- Sits on the foot of the upright shaft in a toy's body and picks up the drive as body and hull are set down on the chassis.
- Depths are measured down from the shaft's shoulder. Below it the shaft is 1.6 mm in diameter, knurled and 5.4 long.
- Mating socket: mouth at 1.8, floor at 5.7, radius 3.6. Its four ribs, 1.7 wide, reach in to radius 2.3. They are pointed at 1.9 and full width from 3.1 down.
- The part must pass an 8 mm hole in the deck.
- The body's frame starts 0.2 mm above the shoulder and stops the part from rising.
- The axes may be 0.3 mm apart, and the splines may meet at any angle.
- 23 mN m at most, 57 rpm, 200,000 a year.

Since the splines can meet at any angle, four splines on this part end in points that slide off the points in the socket and turn the shaft by the little that is needed.

The core is 4 mm and the splines reach a radius of 3.3 mm. That leaves 0.3 mm to the inner ends of the socket's ribs and to its wall for the offset, and 0.7 mm in the deck's hole. The flanks need as much: a rib's inner corner lies (2.3 - 0.85) × sin 45° = 1.03 mm from the middle of the spline beside it. A spline as wide as the ribs, 1.7 mm, would take 0.87 mm of that with its draft, and bind when the axes are more than 0.16 mm apart. So the splines are only 1.4 mm wide: with their draft they take 0.72 mm, which leaves 0.31 mm. The lower end is tapered to help it in.

The points use up length: the full-width flanks overlap by only 1.1 mm. The ribs stand at 45° to the splines, so a flank bears on the inner edge of a rib, at a lever of 2.3 mm. At 23 mN m the force is 10 N. Even if one spline takes it all, the edge flattens only until it is 10 / (1.1 × 65) = 0.14 mm wide, as acetal yields at about 65 MPa. That is a dent of some 0.07 mm, which the drive can bear.

The part is 5.4 mm long, the full length of the shaft's tail, and is pressed on from below until its lead-in meets the shoulder. It is injection moulded, with the bore cored right through.

CAD program (build123d, mm):

```python
"""Drive dog. Its lower end lies at z = 0 and the shaft's shoulder at z = 5.4; DECK_Z and DOG_Z are heights in the toy."""

from math import copysign, radians, tan
from build123d import *

DRAFT = 1
LOW_DRAFT = 0.6
PLAY = 0.2  # running clearance and end float
LEAD_IN = 0.3
TAIL = 1.6
GRIP = 0.02  # on the plain wire; the shaft's knurl stands 0.1 proud of it
TAIL_BORE = TAIL - GRIP
DECK_Z = 58
DOG_Z = 52.4
DOG_R = 3.3
DOG_CORE = 4
DOG_SPLINES = 4
SPLINE_W = 1.4  # narrower than the socket's ribs, so that the flanks clear them when the axes are 0.3 apart
SPLINE_POINT = 1


def slope(height, draft=DRAFT):
    return abs(height) * tan(radians(draft))


def whole(half):
    """A symmetric outline from its +x half."""
    return half + [(-x, *rest) for x, *rest in half[::-1] if x]


def prism(face, start, end, plane=Plane.XY):
    return plane * Solid.extrude(Pos(0, 0, start) * face, (0, 0, end - start))


def post(at, d, root, tip, draft=LOW_DRAFT):
    """A drafted round post, or the pin that cores a hole, of diameter d at its tip."""
    plane = Plane((at[0], at[1], root), x_dir=(1, 0, 0), z_dir=(0, 0, tip - root))
    if not draft:
        return Solid.make_cylinder(d / 2, abs(tip - root), plane)
    return Solid.make_cone(d / 2 + slope(tip - root, draft), d / 2, abs(tip - root), plane)


def rod(at, d, start, end, plane=Plane.XY):
    return plane * post(at, d, start, end, 0)


def turned(profile, plane=Plane.XY):
    """A profile (r, z) turned about the plane's normal."""
    return plane * Solid.revolve(Face(Wire.make_polygon([(r, 0, z) for r, z in profile])), 360, Axis.Z)


def bore(at, d, start, end, draft=0):
    """A hole with a lead-in at its start; it has the diameter d at its end."""
    lead, mouth = LEAD_IN if end > start else -LEAD_IN, d / 2 + slope(end - start, draft)
    return Pos(at[0], at[1]) * turned([(0, start), (mouth + LEAD_IN, start), (mouth, start + lead), (d / 2, end), (0, end)])


def splines(inner, outer, root, point, phase=0):
    """Ribs between two radii that run along z from root, and end in a rounded point."""
    eaves = point - copysign(SPLINE_POINT + PLAY, point - root)
    half = [(SPLINE_W / 2 + slope(eaves - root), root), (SPLINE_W / 2, eaves), (0, point + copysign(PLAY, point - root))]
    with BuildSketch() as side:
        add(Face(Wire.make_polygon(whole(half))))
        fillet(side.vertices().sort_by(Axis.Y)[-1 if point > root else 0], PLAY)
    return [prism(side.face(), inner, outer, Plane.YZ).rotate(Axis.Z, (k + phase) * 360 / DOG_SPLINES) for k in range(DOG_SPLINES)]


length = DECK_Z - PLAY - DOG_Z
with BuildPart() as dog:
    add([rod((0, 0), DOG_CORE, 0, length), *splines(1, DOG_R + 1, length, 0)])
    add(turned([(0, 0), (DOG_R - 0.7, 0), (DOG_R - slope(length), 0.7), (DOG_R, length), (0, length)]), mode=Mode.INTERSECT)
    add(bore((0, 0), TAIL_BORE, length, 0), mode=Mode.SUBTRACT)

result = dog.part
```
